- Keeps a tip rack down on its holder when a robot pulls tips out.
- Datum, mm: the holder's vertical end face, height measured from its base.
- Holder: two M3 threads at height 17, 5 either side of the middle.
- Rack: its plate lies between heights 52 and 54, its edge flush with the holder's end. A gap 40 wide in the rack's rim gives access to that edge.
- The rack is pressed in from above and pulled out by hand, with one catch at each end: at most 15 N for the pair.
- Hold-down: at least 3 N for the pair.
- Room: 5 outward from the end face, up to height 70.
- Ethanol and UV. Six per machine, 1800 a year.

The rack must click in and out thousands of times without a latch to operate, so the catch is a leaf of 0.4 mm stainless spring strip, 20 mm wide, laser-cut, formed on a multi-slide and blackened.

The foot is screwed flat to the holder. Above it the leaf leans out by 6°, then turns inward at 45° and touches the plate's upper edge. At that angle the spring's sideways push also presses the rack down. The nose reaches 1 mm over the plate, and a flare above it guides the next rack in.

The leaf is formed 1.3 mm too far inward: free, it leans out by 3.5°, and the rack's edge pushes it to the 6° drawn in the model. Over a free length of 34 mm this gives 3 x 190,000 x 0.107 x 1.3 / 34³ = 2 N, so about 4 N down for the pair. Pulling out takes an estimated 11 N with friction. The outward lean uses 3.1 mm of the 5 mm available, and the flare swings out to about 4 mm as a rack passes the nose.

The model, in CadQuery:

```python
"""Rack catch, drawn as it sits against a rack; it is formed with all above the knee turned 2.5 degrees further inward,
to a lean of 3.5 degrees. Changing CATCH_LEAN does not draw this: the leaf would still only touch the rack's edge.
Its nose springs over the end of the tip rack and holds it down; the flare leads the rack in."""

import math
import cadquery as cq

BOTH = (-1, 1)
HOLDER_H = 52
RACK_T = 2
CATCH_T, CATCH_W, CATCH_R, CATCH_FOOT, CATCH_LEAN, CATCH_NOSE, CATCH_FLARE = 0.4, 20, 1.6, (13, 25), 6, 1.6, (4, 5.5)
CLEARANCE = {2.5: 2.9, 3: 3.4, 4: 4.5, 5: 5.5}

CATCH_SCREWS = [(s * 5, CATCH_FOOT[0] + 4) for s in BOTH]

(heel, knee), middle, lean = CATCH_FOOT, CATCH_T / 2, math.tan(math.radians(CATCH_LEAN))
edge = HOLDER_H + RACK_T + middle * (math.sqrt(2) - 1)
elbow, nose = (edge - knee) * lean / (1 + lean), cq.Vector(middle - CATCH_NOSE, 0, edge + CATCH_NOSE)

path = cq.Wire.makePolygon(
    [
        cq.Vector(middle, 0, heel),
        cq.Vector(middle, 0, knee),
        cq.Vector(middle + elbow, 0, edge - elbow),
        nose,
        nose + cq.Vector(CATCH_FLARE[0], 0, CATCH_FLARE[1]),
    ]
).fillet(CATCH_R + middle)

catch = cq.Workplane("XY", origin=(middle, 0, heel)).rect(CATCH_T, CATCH_W).sweep(path)
screws = cq.Workplane("YZ").pushPoints(CATCH_SCREWS).circle(CLEARANCE[3] / 2).extrude(CATCH_T)

result = catch.cut(screws)
```
